This part cools a television's stereo amplifier chip, in still air. Measure from the chip's back face and its centre line.

- Worst heat: 12 W, at no more than 45 K above the surrounding air.
- The chip is 20 mm wide and stands on the board. One M3 x 6 screw through its 1.6 mm tab, 17.5 mm above the board, clamps it to the sink.
- The board is 1.6 mm thick and holds the sink from below with two M3 x 6 screws, 31.75 mm behind the chip's face and 45 mm to either side of its centre.
- Free space on the board: 128 mm along the chip's face, 68 mm behind it, 39 mm high.
- In use the board is upright, and air rises along the 128 mm direction.
- 100,000 a year.

Twelve watts at 45 K asks for 3.75 K/W or better. Still air takes about 6 W/m²K, so I need some 450 cm² of surface.

I get 487 cm² from an aluminium profile 120 mm long, 61.5 mm deep and 32 mm high, leaving out the underside, which lies on the board. That comes to about 3.4 K/W and a rise of 41 K. The chip sits on a 4 mm upright. From there a 4 mm foot runs back along the board and carries five fins of 2 mm. The gaps are 9.5 mm wide and run lengthwise, so that air can rise through them; closer fins would add surface but choke the draught.

Both board screws come up in the middle of the third gap, clear of the fins on either side. Foot and upright are thick enough to be tapped M3 directly. The profile is extruded in 6063-T6, sawn, drilled and anodised black.

The model, in FreeCAD:

```python
"""Amplifier sink."""

import FreeCAD as App
import Part
from FreeCAD import Vector


def pairs(*places):
    """Each place, and its mirror image on the other side."""
    return [(side * x, *rest) for x, *rest in places for side in (-1, 1)]


SINK_H = 32
SINK_BASE = 4
TAB_HOLE_Z = 17.5
AMP_SINK_L, AMP_FIN, AMP_GAP, AMP_FINS = 120, 2, 9.5, 5  # about 3.4 K/W, for the amplifier's 12 W at most
AMP_SINK_SCREWS = pairs((45, SINK_BASE + 2 * (AMP_GAP + AMP_FIN) + AMP_GAP / 2))


def amp_sink_section():
    """(y, z) round the profile: an upright for the chip, on a wide foot from which the fins rise."""
    points = [(0, 0), (0, SINK_H)]
    for k in range(AMP_FINS):
        y = SINK_BASE + k * (AMP_GAP + AMP_FIN)
        points += [(y, SINK_H), (y, SINK_BASE), (y + AMP_GAP, SINK_BASE), (y + AMP_GAP, SINK_H)]
    y += AMP_GAP + AMP_FIN
    return [*points, (y, SINK_H), (y, 0)][::-1]


section = amp_sink_section()
length = AMP_SINK_L
screws = AMP_SINK_SCREWS

screw_holes = [Part.makeCylinder(3 / 2, SINK_BASE, Vector(x, y, 0)) for x, y in screws]
tab_hole = Part.makeCylinder(3 / 2, SINK_BASE, Vector(0, 0, TAB_HOLE_Z), Vector(0, 1, 0))

outline = Part.makePolygon([Vector(-length / 2, y, z) for y, z in [*section, section[0]]])
sink = Part.Face(outline).extrude(Vector(length, 0, 0))
for hole in [*screw_holes, tab_hole]:
    sink = sink.cut(hole)

result = sink
Part.show(result)
```
